- Pivot for the lower eye of a gas spring on the outside of a sewer crawler.
- Measured outward from the crawler's side wall.
- Wall: a pilot 6 mm wide and 1.5 deep, with an M4 thread behind it.
- Spring eye: bore 6 mm, 10 mm wide, from 0.5 to 10.5. It swings by about 58 degrees and must stay free.
- Load: 90 N across the pivot.
- The spring is already in place when the pivot is fitted from outside.
- Sewage and grit; no grease can be relied on.
- 200 a year.

A screw alone would clamp the eye or let it wear on the thread. A sleeve takes the clamping instead, and the eye turns on it.

It is a plain tube of 303 stainless, turned from 8 mm bar: 5.95 mm outside, 4.1 inside and 12.15 long. With no collar it can be pushed through the waiting eye into the wall's pilot, which then carries the side load. The screw's head bears on its outer end at 10.65 mm, so the eye keeps 0.15 mm of play there and 0.5 at the wall.

The pressure in the eye is only 90 N / (6 × 10 mm) = 1.5 MPa, which needs no bush.

The model, in build123d:

```python
"""Strut foot sleeve. It is pushed through the gas spring's eye into its pilot in the lid; z = 0 lies on the lid's wall."""

from build123d import *

RUN = 0.05
DECK_HALF = 47
END_PLAY = 0.15
STRUT_MID = 52.5
STRUT_D = 10
STRUT_PIN = 6
FOOT_PILOT = 1.5


def half(*corners):
    """Half the section of a round piece, from corners (r, z) or (r, z, chamfer)."""
    spots, points = [Vector(c[0], 0, c[1]) for c in corners], []
    for k, (corner, spot) in enumerate(zip(corners, spots)):
        beside = (spots[k - 1], spots[(k + 1) % len(spots)])
        points += [spot + (other - spot).normalized() * corner[2] for other in beside] if len(corner) > 2 else [spot]
    return Face(Wire.make_polygon(points))


FOOT_TO = STRUT_MID + STRUT_D / 2 + END_PLAY

r, end = (STRUT_PIN - RUN) / 2, FOOT_TO - DECK_HALF
with BuildPart() as sleeve:
    revolve(half((2.05, -FOOT_PILOT), (r, -FOOT_PILOT, 0.3), (r, end), (2.05, end)), Axis.Z)

result = sleeve.part
```
